A screw-driven slide needs a support for the free end of its screw. It also carries the cover and the end stops.
- Datum: machine bed and centre line; screw axis at 33 mm.
- Bearing 15 mm outside, 5 mm wide, fixed on the screw; it must be free to move lengthwise as the slide warms.
- The base cannot place this part truly enough for the bearing.
- Base end 62 × 39 mm with M3 threads at ±27 mm, heights 5.5 and 25.5 mm.
- An end plate lies 10 mm from the base; M3 at ±27 mm, height 15.5 mm, and ±13 mm, height 45 mm.
- Rails and runner blocks run 8 mm past the base's end, up to 43 mm wide, heights 5.5 to 15.5 mm.
- Two 10 mm bumpers, 12 mm long, at ±17.5 mm on the axis, must meet the carriage 4 mm before the block. The nut's 24 mm nose leads the carriage by 1 mm.
- Cover flanges at 49 mm, M2.5 at ±23.5 mm, 6 mm from the base; side strips, M3, 31.5 mm up, 5 mm from it.
- Between its flanges the cover's underside arches up to 54 mm; its lips hang down to 47.5 mm, 52.6 mm apart.
- With the bumpers fully squeezed, the carriage's sides reach up to 5.5 mm past the base's end, from 40 mm up and over 26 mm from the centre line.
- 600 needed yearly.

No dowels: the four M3 screws pass through 3.4 mm holes, so the block shifts by 0.2 mm and centres on the screw before it is tightened. It is milled from 6061-T6 plate, 10 mm thick.

The 15 mm bore goes right through to H7, and the bearing's outer ring slides in it. A 47 × 12 mm opening, also through, lets the rails and runner blocks run past the base's end.

The bumpers may project by only 4 mm. A recess 3 mm deep sets their roots back and gives them 7 mm of free length, with room round them to bulge. Its round middle, 25.5 mm across, takes the nut's nose when the bumpers are fully squeezed. The bumper holes are 9.4 mm, for a press fit, and leave 2 mm of metal behind them.

CAD program (build123d, mm):

```python
"""Far end block."""

import math
from build123d import *

AXIS_Z = 33  # ball screw above the machine bed, which is z = 0
THREADS = {2.5: (0.45, 2.05, 2.9, 5), 3: (0.5, 2.5, 3.4, 6), 4: (0.7, 3.3, 4.5, 7.5)}
RUN_OUT = 3  # pitches drilled beyond a blind thread
DRILL_POINT = 140
MOUTH = 0.3  # lead-in of holes
LEAD_IN = 0.5  # lead-in of bearing seats, pilots and shaft ends
BASE_L, BASE_W, BASE_H = 143, 62, 39
END_SCREW_Y = 27
END_SCREW_ZS = (5.5, 25.5)
END_SCREW_SINK = 3.3
END_T = 12  # this block and its end plate together; the support at the motor end is as thick
COVER_L = BASE_L + 2 * END_T
COVER_Z = 51
COVER_T, FLANGE_T = 1.5, 2  # arch and flanges
ARCH_W, ARCH_RISE = 38, 4.5
COVER_SCREWS_X, COVER_SCREWS_Y, COVER_SCREW_DEEP = 155, 47, 5
ARCH_R = (ARCH_W**2 / 4 + ARCH_RISE**2) / (2 * ARCH_RISE)
ARCH_Z = COVER_Z + ARCH_RISE - ARCH_R  # centre of the arch
HEAD_W, HEAD_GAP, HEAD_BLEND = 52, 0.5, 8  # the part under the cover; gap to the arch
HEAD_Z = COVER_Z - FLANGE_T
END_LIFT = 0.5  # the end supports stay clear of the machine, so that the base alone bears on it
END_PLATE_T = 2
FAR_BLOCK_T = END_T - END_PLATE_T
END_PLATE_SCREWS_AT = (27, 15.5), (13, 45)  # y, z of the lower and the upper pair
BOSS_H = 3
TUNNEL_W = 47
TUNNEL_H = 12
TUNNEL_Z = 10.5
TUNNEL_R = 3.5
BUMPER_HOLE = 9.4
BUMPER_DEEP = 5
BUMPER_Y = 17.5
NOSE_ROOM, BULGE_ROOM, FAR_RECESS = 25.5, 13, BOSS_H  # recess in the far block for the nut's nose and round the bumpers
FAR_BEARING = (6, 15, 5, 8.9, 12.6)  # 696-2Z
STRIP_FROM, STRIP_TO = 1, COVER_L - END_PLATE_T
STRIP_L = STRIP_TO - STRIP_FROM
STRIP_SCREW_PITCH, STRIP_SCREW_Z, STRIP_SCREW_DEEP = 77, 31.5, 6
MIDDLE_X = COVER_L / 2
FAR_BLOCK_X = END_T + BASE_L
SIDES = (-1, 1)


def row(count, pitch, middle=0):
    return [middle + (i - (count - 1) / 2) * pitch for i in range(count)]


STRIP_SCREW_XS = row(3, STRIP_SCREW_PITCH, STRIP_FROM + STRIP_L / 2)
END_SCREWS = [(s * END_SCREW_Y, z) for s in SIDES for z in END_SCREW_ZS]  # y, z
END_PLATE_SCREWS = [(s * y, z) for s in SIDES for y, z in END_PLATE_SCREWS_AT]
BUMPERS = [(s * BUMPER_Y, AXIS_Z) for s in SIDES]
ON_AXIS = [(0, AXIS_Z)]
PX = (1, 0, 0)
NX = (-1, 0, 0)
PY = (0, 1, 0)
PZ = (0, 0, 1)
HANGING = (Align.CENTER, Align.CENTER, Align.MAX)


def on(normal, level, points):
    """Places on the face at that level, z pointing along its normal; points give the two other coordinates."""
    k = [abs(v) for v in normal].index(1)
    return [Plane((*p[:k], level, *p[k:]), x_dir=PY if k == 0 else PX, z_dir=normal).location for p in points]


def hole(d, depth, mouth=MOUTH, point=False):
    """A hole at each current place, with its lead-in."""
    Cylinder(d / 2, depth, align=HANGING, mode=Mode.SUBTRACT)
    if mouth:
        Cone(d / 2, d / 2 + mouth, mouth, align=HANGING, mode=Mode.SUBTRACT)
    if point:
        with Locations((0, 0, -depth)):
            Cone(0, d / 2, d / 2 / math.tan(math.radians(DRILL_POINT / 2)), align=HANGING, mode=Mode.SUBTRACT)


def blind_thread(size, depth):
    pitch, core = THREADS[size][:2]
    hole(size, depth)
    hole(core, depth + RUN_OUT * pitch, 0, point=True)


def screw_hole(size, depth, sink=0):
    """A clearance hole, counterbored by sink."""
    clear, bore = THREADS[size][2:]
    hole(clear, depth, 0 if sink else MOUTH)
    if sink:
        hole(bore, sink, 0.2)


def arch(offset, z):
    """Three points (y, z) of an arc that runs at an offset from the cover's arch, down to the height z."""
    half = math.sqrt((ARCH_R + offset) ** 2 - (z - ARCH_Z) ** 2)
    return (half, z), (0, ARCH_Z + ARCH_R + offset), (-half, z)


def corners(sketch, test):
    return [v for v in sketch.vertices() if test(v.X, v.Y)]


def near(a, b):
    return abs(a - b) < 1e-3


def end_section(width=BASE_W, head=HEAD_W):
    """An end support: shoulders level with the base, and a head that carries the cover."""
    crown = arch(-COVER_T - HEAD_GAP, HEAD_Z)
    with BuildSketch() as section:
        with BuildLine():
            ThreePointArc(*crown)
            Polyline(crown[2], (-head / 2, HEAD_Z), (-head / 2, END_LIFT), (head / 2, END_LIFT), (head / 2, HEAD_Z), crown[0])
        make_face()
        fillet(corners(section, lambda y, z: near(abs(y), crown[0][0])), HEAD_BLEND)
        with Locations((0, END_LIFT)):
            Rectangle(width, BASE_H - END_LIFT, align=(Align.CENTER, Align.MIN))
    return section.sketch


def tunnel_section():
    with BuildSketch() as section:
        with Locations((0, TUNNEL_Z)):
            RectangleRounded(TUNNEL_W, TUNNEL_H, TUNNEL_R)
    return section.sketch


def bulge_section():
    with BuildSketch() as section:
        with Locations(*ON_AXIS):
            SlotCenterToCenter(2 * BUMPER_Y, BULGE_ROOM)
    return section.sketch


def cover_and_strip_threads(cover_x, strip_x):
    with Locations(*on(PZ, HEAD_Z, [(cover_x, y) for y in row(2, COVER_SCREWS_Y)])):
        blind_thread(2.5, COVER_SCREW_DEEP)
    for s in SIDES:
        with Locations(*on((0, s, 0), s * BASE_W / 2, [(strip_x, STRIP_SCREW_Z)])):
            blind_thread(3, STRIP_SCREW_DEEP)


with BuildPart() as block:
    extrude(Plane.YZ * end_section(), amount=FAR_BLOCK_T)
    extrude(Plane.YZ * tunnel_section(), amount=FAR_BLOCK_T, mode=Mode.SUBTRACT)
    extrude(Plane.YZ * bulge_section(), amount=FAR_RECESS, mode=Mode.SUBTRACT)
    with Locations(*on(NX, 0, ON_AXIS)):
        hole(NOSE_ROOM, FAR_RECESS, 0)
    with Locations(*on(PX, FAR_BLOCK_T, ON_AXIS)):
        hole(FAR_BEARING[1], FAR_BLOCK_T, LEAD_IN)  # H7, the outer ring floats
    with Locations(*on(PX, FAR_BLOCK_T, END_SCREWS)):
        screw_hole(3, FAR_BLOCK_T, END_SCREW_SINK)
    with Locations(*on(PX, FAR_BLOCK_T, END_PLATE_SCREWS)):
        hole(3, FAR_BLOCK_T)
    with Locations(*on(NX, FAR_RECESS, BUMPERS)):
        hole(BUMPER_HOLE, BUMPER_DEEP)
    cover_and_strip_threads(MIDDLE_X + COVER_SCREWS_X / 2 - FAR_BLOCK_X, STRIP_SCREW_XS[2] - FAR_BLOCK_X)

result = block.part
```
